This part closes a toy robot's swivelling turret from below and keeps its wheel axle in. Heights are above the floor; x runs along the axle from the turret's axis.

- Upper body: a box 17.8 (x) by 25, ending at 8, with half of each axle bearing in its side walls.
- Axle: 2 mm steel, at 8. A pinion on it, 8 mm across, lies at x 2.8 to 7.3.
- Wheels: 16 mm across, x 9.2 to 14 on both sides.
- Two bosses of the body, 4.6 mm across, end at 6.5, at y ±9. They take 2.3 mm tapping screws with 4.4 mm heads.
- Round the turret lies a ring with a 33.2 mm opening. Cover most of it against fingers and fluff.
- Nothing hangs lower than 2.
- It bears the hanging wheels and 4 N from stalled gears.
- 200,000 a year, from a straight-opening tool.

Splitting the turret at axle height makes each bearing two half-rounds that a straight tool can form. The cap has the lower halves, 2.2 mm across, in its side walls. It carries the hanging wheels, the gears' 4 N and knocks; the floor pushes the axle up into the body. Moulded ABS with 1.3 mm walls is enough for that.

The floor is a disc of 32 mm, which leaves 0.6 mm all round in the 33.2 mm opening. It lies from 2.4 to 3.7 mm, between the lowest height allowed and the pinion's teeth at 4. Two notches, 15.4 mm long, let the wheels through with about 1 mm at each end.

A low box of 17.9 × 25.1 mm rises from the disc to meet the body and shields the gears. Two towers take the screws. Their heads seat at 5.2 mm in 4.9 mm wells, so they stay above the underside.

The part in CadQuery (millimetres):

```python
"""Turret cap."""

import math
import cadquery as cq

THIN = 1.3  # inner mouldings
DRAFT = 1
CLEAR = 2.6
WELL = 4.9
SPIGOT_D = 4.6
RUN_BORE = 2.2
AXLE_Z = 8
WHEEL_X = 9.2
TURRET_R = 16
TURRET_WIDE = 17.8
TURRET_LONG = 25
TURRET_FOOT = 2.4
TURRET_SCREWS = [(0, 9), (0, -9)]


def slope(angle):
    return math.tan(math.radians(angle))


def pins(places, d, start, end, draft=DRAFT):
    """Round features, d across at start and narrowing toward end."""
    return (
        cq.Workplane("XY", origin=(0, 0, start))
        .pushPoints(places)
        .circle(d / 2)
        .extrude(end - start, taper=draft)
    )


def block(wide, long, start, end, r, draft=DRAFT):
    """Rectangular feature with corner radius r, wide x long at start and narrowing toward end."""
    less = abs(end - start) * slope(draft)
    first = cq.Sketch().rect(wide, long).vertices().fillet(r)
    last = cq.Sketch().rect(wide - 2 * less, long - 2 * less).vertices().fillet(r - less)
    return (
        cq.Workplane("XY", origin=(0, 0, start))
        .placeSketch(first, last.moved(cq.Location(cq.Vector(0, 0, end - start))))
        .loft(ruled=True)
    )


CAP_SEAT = 5.2

# The axle's two bearings, alike in this cap
axle_notches = (
    cq.Workplane("YZ", origin=(0, 0, AXLE_Z))
    .circle(RUN_BORE / 2)
    .extrude(TURRET_WIDE, both=True)
)

floor = TURRET_FOOT + THIN
wheel_gaps = (
    cq.Workplane("XY", origin=(0, 0, TURRET_FOOT))
    .pushPoints([(WHEEL_X + 4.8, 0), (-WHEEL_X - 4.8, 0)])
    .rect(10, 15.4)
    .extrude(THIN)
)
cap = (
    cq.Workplane("XY", origin=(0, 0, TURRET_FOOT))
    .circle(TURRET_R)
    .extrude(THIN)
    .cut(wheel_gaps)
    .union(block(TURRET_WIDE + 0.1, TURRET_LONG + 0.1, floor, AXLE_Z, 3))
    .cut(block(TURRET_WIDE - 2 * THIN, TURRET_LONG - 2 * THIN, AXLE_Z, floor, 1.7))
    .union(pins(TURRET_SCREWS, WELL + 2.4, floor, CAP_SEAT + THIN))
    .cut(pins(TURRET_SCREWS, WELL, TURRET_FOOT, CAP_SEAT))
    .cut(pins(TURRET_SCREWS, CLEAR, CAP_SEAT, CAP_SEAT + THIN, 0))
    .cut(pins(TURRET_SCREWS, SPIGOT_D + 0.3, CAP_SEAT + THIN, AXLE_Z, -DRAFT))
    .cut(axle_notches)
)

result = cap
```
